Cables and hoses of an industrial arm enter through an opening at the back of its base; this panel closes the opening and carries the connectors. Coordinates are (across, up) in mm from the arm's centre line and the floor.

- Opening: ±162 across, 62 to 168 up. Tapped M6 holes in the base: -170, 0 and 170 across, at 52 and 178 up.
- Two 16-size connectors, upright, at (8, 115) and (-62, 115): cut-out 85 × 35, four M4 screws on 103 × 32.
- Two 6-size connectors, level, at (88, 83) and (88, 147): cut-out 52 × 35, M4 on 70 × 32.
- Battery box, upright, at (-138, 115): same holes as the 6-size.
- Two M20 hose fittings, with lock nuts put on at the bench, at (146, 92) and (146, 138).
- The M4 screws are 8 long under a 4 mm flange and go in from outside; on site nobody can hold nuts behind.
- Plugs are pulled by hand, often roughly. Indoors.
- 300 a year.

This is a flat plate full of holes, so I laser cut it from S235 and paint it. No bend is needed.

The thickness follows from the M4 screws. They must hold without nuts, so their threads are tapped straight into the plate. At 4 mm that gives nearly six turns, and an 8 mm screw through a 4 mm flange ends flush behind. A thinner sheet would need inserts and would flex more when a plug is pulled.

The outline runs 20 mm past the opening on every side, 364 × 146 mm with 10 mm corners, which takes in the six M6 screws. The middle pair matters: without it the long edges would be free over 340 mm.

Hose fittings get 20.5 mm clearance holes, because they bring their own lock nuts. The cut-outs have 2 mm corners. Both rims of the outline are broken by 0.3 mm, since hands meet them at every plugging.

The model, in FreeCAD:

```python
"""Connector panel."""

import FreeCAD as App
import Part
from FreeCAD import Vector

EDGE_BREAK = 0.3  # on cut edges that a hand meets
CLEAR = {3: 3.4, 4: 4.5, 5: 5.5, 6: 6.6, 8: 9, 10: 11, 12: 13.5, 16: 17.5, 20: 24}
PANEL = {"half": 182, "low": 42, "high": 188, "thick": 4}
PANEL_SCREWS = [(y, z) for y in (-170, 0, 170) for z in (52, 178)]
PANEL_SOCKETS = [((8, 115), 90), ((-62, 115), 90), ((88, 83), 0), ((88, 147), 0)]  # place and turn, with room for the hoods' levers
PANEL_FITTINGS = [(146, 92), (146, 138)]
BATTERY_BOX = ((-138, 115), 90)
SOCKET = {"pitch": 70, "cut": (52, 35)}  # rectangular connector, size 6B
LONG_SOCKET = {"pitch": 103, "cut": (85, 35)}  # size 16B
SOCKET_ROWS = 32  # four screws each: 70 x 32 on size 6B, 103 x 32 on 16B
PANEL_SOCKET_SIZES = [LONG_SOCKET, LONG_SOCKET, SOCKET, SOCKET, SOCKET]  # the last cut-out takes the battery box


def prism(y0, y1, z0, z1, corner, thick):
    """A plate from x = 0, with its corners rounded."""
    plate = Part.makeBox(thick, y1 - y0, z1 - z0, Vector(0, y0, z0))
    corners = [e for e in plate.Edges if abs(e.CenterOfMass.x - thick / 2) < 1e-6]
    return plate.makeFillet(corner, corners)


def through(places, d, depth):
    """Plain holes, or threads that run right through."""
    return [Part.makeCylinder(d / 2, depth, Vector(0, y, z), Vector(1, 0, 0)) for y, z in places]


def socket_holes(at, thick, size, turn=0):
    """The cut-out and the four tapped holes of a rectangular connector."""
    y, z = at
    u, v = size["cut"]
    screws = [(y + i * size["pitch"] / 2, z + j * SOCKET_ROWS / 2) for i in (-1, 1) for j in (-1, 1)]
    tools = [prism(y - u / 2, y + u / 2, z - v / 2, z + v / 2, 2, thick)]
    tools += through(screws, 4, thick)
    return [tool.rotated(Vector(0, y, z), Vector(1, 0, 0), turn) for tool in tools]


def connector_panel_as_cut():
    thick = PANEL["thick"]
    panel = prism(-PANEL["half"], PANEL["half"], PANEL["low"], PANEL["high"], 10, thick)
    holes = through(PANEL_SCREWS, CLEAR[6], thick)
    holes += through(PANEL_FITTINGS, 20.5, thick)
    for (at, turn), size in zip([*PANEL_SOCKETS, BATTERY_BOX], PANEL_SOCKET_SIZES):
        holes += socket_holes(at, thick, size, turn)
    return panel.cut(holes)


panel = connector_panel_as_cut()
sides = sorted(panel.Faces, key=lambda face: face.Area)[-2:]
panel = panel.makeChamfer(EDGE_BREAK, [edge for side in sides for edge in side.OuterWire.Edges])  # brushed

result = panel
Part.show(result)
```
